A clock's dial is held forward against its rim by six identical springs, fitted and removed by hand from behind.

- Each spring presses on the dial's flat back with about 20 N. Take that back as height 0.
- At the pressing point, 254 mm from the clock's centre, two ribs 1.6 mm high and 12 mm long run along the tangent, 2.2 mm apart at their roots.
- The spring reacts on a flat flange of the rim, 27.5 mm behind the dial's back and facing it. The usable track lies between radii 260 and 265.5 mm, behind a lip 2 mm high on its inner side.
- The space between dial and flange is free along the tangent.
- Indoors, dry. 120,000 a year.

A straight wire laid along the tangent at 254 mm reaches the larger radius of the flange by itself, so a shallow V does the job in one plane. Its point sits between the ribs and its feet drop behind the lip. The feet start 65 mm either side of the point, at radius 262, and end at 72 mm.

The material is 2 mm spring wire, which fits the 2.2 mm gap. It is bent on a wire former with 8 mm radii, then tumbled. The shape shown is the seated one; the point is bent 11° further when free, 5.5° a leg. Over a 70 mm leg that is 6.7 mm of deflection, which gives about 10 N a foot and 20 N at the point. The bending stress is 10.3 N × 65 mm / 0.785 mm³, about 850 MPa, which hard-drawn spring wire carries.

The model, in FreeCAD:

```python
"""Clip. z points forward; the dial's back, height 0 in the brief, is at z = -2 here."""

from math import atan2, cos, pi, tan

import FreeCAD as App
import Part
from FreeCAD import Vector

RIM_BACK = -32.5
FLANGE_T = 3
FLANGE_Z = RIM_BACK + FLANGE_T
CLIP_D = 2
CLIP_KNEE = 65
CLIP_END = 72
CLIP_BEND = 8
DIAL_T = 2


def clip_line():
    """A shallow V with a foot at each end; its point bears on the dial's back."""
    foot = FLANGE_Z + CLIP_D / 2
    point = -DIAL_T - CLIP_D / 2
    point += CLIP_BEND * (1 / cos(atan2(point - foot, CLIP_KNEE)) - 1)
    return [(-CLIP_END, foot), (-CLIP_KNEE, foot), (0, point), (CLIP_KNEE, foot), (CLIP_END, foot)]


def rounded_wire(points, radius):
    """An open polyline with an arc of the given radius at each inner corner."""
    edges = []
    start = points[0]
    for before, corner, after in zip(points, points[1:], points[2:]):
        back = (before - corner).normalize()
        ahead = (after - corner).normalize()
        half_turn = (pi - back.getAngle(ahead)) / 2
        setback = radius * tan(half_turn)
        arc_start = corner + back * setback
        arc_mid = corner + (back + ahead).normalize() * (radius / cos(half_turn) - radius)
        arc_end = corner + ahead * setback
        edges.append(Part.LineSegment(start, arc_start).toShape())
        edges.append(Part.Arc(arc_start, arc_mid, arc_end).toShape())
        start = arc_end
    edges.append(Part.LineSegment(start, points[-1]).toShape())
    return Part.Wire(edges)


points = [Vector(x, 0, z) for x, z in clip_line()]
path = rounded_wire(points, CLIP_BEND)

profile = Part.Wire(Part.Circle(points[0], Vector(1, 0, 0), CLIP_D / 2).toShape())
result = path.makePipeShell([profile], True, False)
Part.show(result)
```
